So that both drive wheels of a mopping robot stay on the floor, their axle must tilt 2° each way in the wheel carrier; 100,000 of the tilting pieces are needed a year. Taking the axle's middle as zero, with x along it, the axle is 4.5 mm thick on the left and 3.8 mm on the right, its wheel shoulders stand at x ±18.15, and a crown gear 19.2 mm across turns with it between x 3.7 and 14.5. The carrier offers split 4.2 mm seats on the y axis, from 13 to 15 mm either side, and window edges 4.6 mm above and below the axle at x ±16.8; the load is 54 N downward at 100 rpm, in water and grit.

The gear sits on the axle, so the tilting piece is a frame round it, 36 by 24.8 mm and 8 mm high. The axle runs in its two end cheeks, 3 mm thick, with 0.3 mm of float between the wheel shoulders.

Acetal makes frame and bearings one moulding, and it doesn't swell in water. At 27 N per cheek, the pressure on the smaller journal is 27 / (3.8 × 3) = 2.4 MPa. The bores are 0.2 mm larger than the axle, and slides core them.

Two 4 mm pins on the long sides carry the tilt, with collars that centre the frame between the seats. The 2 mm side bars see 13.5 N × 15 mm = 200 N mm, or about 10 MPa. At 8 mm high, the frame meets the window edges at about 2° of tilt.

The part in build123d (millimetres):

```python
"""Rocker. A frame round the crown gear: the axle runs in its cheeks, and its two pins lie in the wheel carrier's split seats."""

from build123d import *

FINE = 0.5
RUN = 0.2
END_FLOAT = 0.3
CHAMBER = (33.6, 30)
CHAMBER_WALL = 2
ROCKER = (36, 24.8)
CHEEK_T = 3
BAR_T = 2
ROCKER_H = 8
ROCKER_PIN_D, ROCKER_COLLAR_D = 4, 6.5
AXLE_D = 4.5
CROWN_SEAT_D = 3.8
CUT = Mode.SUBTRACT


def rod(d, z0, z1, mode=Mode.ADD):
    """A parallel pin or hole at each current location."""
    with Locations((0, 0, (z0 + z1) / 2)):
        Cylinder(d / 2, abs(z1 - z0), mode=mode)


def rocker_bores(reach):
    """The axle's two bearings, from inside the cheeks out to x = reach."""
    with BuildPart() as bores:
        for side, d in ((-1, AXLE_D), (1, CROWN_SEAT_D)):
            with Locations(Plane((0, 0, 0), z_dir=(side, 0, 0))):
                rod(d + RUN, ROCKER[0] / 2 - CHEEK_T - 0.5, reach)
    return bores.part


collar, tip = CHAMBER[1] / 2 - CHAMBER_WALL - END_FLOAT / 2, CHAMBER[1] / 2 + 0.3
with BuildPart() as rocker:
    with BuildSketch():
        RectangleRounded(*ROCKER, 2)
        RectangleRounded(ROCKER[0] - 2 * CHEEK_T, ROCKER[1] - 2 * BAR_T, 1.5, mode=CUT)
    extrude(amount=ROCKER_H / 2, both=True, taper=FINE)
    with Locations(*[Plane((0, 0, 0), z_dir=(0, side, 0)) for side in (-1, 1)]):
        rod(ROCKER_COLLAR_D, ROCKER[1] / 2 - 1, collar)
        rod(ROCKER_PIN_D, collar, tip)
    add(rocker_bores(ROCKER[0] / 2), mode=CUT)

result = rocker.part
```
